- Passes the drive from a servo's first wheel to its second, and is the bearing of that first gear.
- Datum: the thrust face of the bush below it, on the pin's axis.
- Pin: 2 mm, hardened, fixed. Up to 3,850 rpm on it, in grease.
- First wheel: aluminium, reamed 3.5 mm, from height 0.15 to 1.15. It must be held without a key, and must not rub on the bush.
- Second wheel: 49 teeth, module 0.3, 20°, shift −0.4, axis 9.03 mm away, from height 1.65 to 2.85. Reduction 49:11.
- Another gear turns on the same pin from height 3.35 up.
- At stall: 0.018 N m, which is 11 N at the teeth.
- Quantity: 50,000 a year.

Eleven teeth of module 0.3 leave little metal round a 2 mm pin. A +0.4 shift avoids undercut and lifts the root to 2.79 mm. With a 2.01 mm bore, 0.39 mm remains beneath each tooth. That calls for steel, so I take heat-treated 42CrMo4, turned and reamed from bar and then hobbed.

A hob can't stop 0.5 mm above a wheel, so the pinion is a separate piece with teeth along its full 3.25 mm. Over the first 1.1 mm they are turned down to 3.54 mm. Pressed into the 3.5 mm bore, they cut their own grip in the aluminium, and the full-size teeth above form a shoulder for the wheel. The press also squeezes the pin's bore, which has only 0.01 mm of play, so the bore is sized to 2.01 mm again once the wheel is on.

The stub is 0.1 mm longer than the wheel is thick. The steel end therefore runs on the bush and the wheel stays clear. Small chamfers break the ends of bore and teeth.

CAD program (CadQuery, mm):

```python
"""First pinion, stub down. Its lower end is z = 0, which lies END_PLAY (0.05) above the bush's thrust face."""

from math import acos, cos, pi, radians, sin, tan
import cadquery as cq


class Gear:
    def __init__(self, module, teeth, shift, pressure=20, backlash=0):
        self.module = module
        self.teeth = teeth
        self.shift = shift
        self.pressure = pressure
        self.backlash = backlash


SHIFT = 0.4
FIRST_PINION = Gear(0.3, 11, SHIFT)


def tip_d(gear):
    return gear.module * (gear.teeth + 2 + 2 * gear.shift)


def root_d(gear):
    return gear.module * (gear.teeth - 2.5 + 2 * gear.shift)


FLOOR = 24  # of the gear room, above the servo's base
END_PLAY = 0.05
PROUD = 0.1  # the pinion stands out of its wheel by this, and the bush out of the floor by twice this, as thrust faces
PRESS = 0.04
BREAK = 0.15  # chamfer on small turned pieces
PIN_D, PIN_PLAY = 2, 0.01  # plain h5 pins: a push fit in the H7 bushes, and this play in the gears
PINION_BORE = PIN_D + PIN_PLAY
FIRST_FACE = 1
SECOND_FACE = 1.2
WHEEL_GAP = 0.5  # between wheels that overlap, twice what they can float
SMALL_SEAT_D = 3.5
DECK_BUSH_TOP = FLOOR + 2 * PROUD
FIRST_PINION_Z = DECK_BUSH_TOP + END_PLAY
FIRST_WHEEL_Z = FIRST_PINION_Z + PROUD
SECOND_WHEEL_Z = FIRST_WHEEL_Z + FIRST_FACE + WHEEL_GAP
THIRD_PINION_Z = SECOND_WHEEL_Z + SECOND_FACE + WHEEL_GAP
FIRST_PINION_LENGTH = THIRD_PINION_Z - END_PLAY - FIRST_PINION_Z


def polar(r, angle):
    return r * cos(angle), r * sin(angle)


def half_tooth(gear, r):
    """Half the angle that an involute tooth takes up at radius r."""
    pressure, pitch_r = radians(gear.pressure), gear.module * gear.teeth / 2
    thick = gear.module * (pi / 2 + 2 * gear.shift * tan(pressure)) - gear.backlash
    roll = acos(min(1, pitch_r * cos(pressure) / r))
    return thick / (2 * pitch_r) + tan(pressure) - pressure - tan(roll) + roll


def gear_outline(gear):
    """Involute teeth, the first of them on +x."""
    tip, root, step = tip_d(gear) / 2, root_d(gear) / 2, 2 * pi / gear.teeth
    foot = gear.module * gear.teeth / 2 * cos(radians(gear.pressure))  # the base circle, outside the root
    radii = [foot + (tip - foot) * k / 3 for k in range(4)]
    start = half_tooth(gear, foot)
    outline = cq.Workplane("XY").moveTo(*polar(root, -start))
    for tooth in range(gear.teeth):
        mid = tooth * step
        rising, falling = ([polar(r, mid + side * half_tooth(gear, r)) for r in radii] for side in (-1, 1))
        outline = (
            outline.lineTo(*rising[0])
            .spline(rising[1:], includeCurrent=True)
            .threePointArc(polar(tip, mid), falling[-1])
            .spline(falling[-2::-1], includeCurrent=True)
            .lineTo(*polar(root, mid + start))
            .threePointArc(polar(root, mid + step / 2), polar(root, mid + step - start))
        )
    return outline.close()


def pinion_profile(gear, length, seat_d, stub_length):
    """A pinion's blank as (radius, z), from the end that goes into the wheel."""
    stub, tip = (seat_d + PRESS) / 2, tip_d(gear) / 2
    return [(stub - BREAK, 0), (stub, BREAK), (stub, stub_length), (tip, stub_length), (tip, length - BREAK), (tip - BREAK, length)]


FIRST_PINION_SIZES = (FIRST_PINION, FIRST_PINION_LENGTH, SMALL_SEAT_D, FIRST_FACE + PROUD)


def stub_pinion(gear, length, seat_d, stub_length):
    bore = PINION_BORE / 2
    outside = pinion_profile(gear, length, seat_d, stub_length)
    blank = (
        cq.Workplane("XZ")
        .polyline([(bore, BREAK), (bore + BREAK, 0), *outside, (bore + BREAK, length), (bore, length - BREAK)])
        .close()
        .revolve(360, (0, 0), (0, 1))
    )
    return blank.intersect(gear_outline(gear).extrude(length), clean=True)


result = stub_pinion(*FIRST_PINION_SIZES)
```
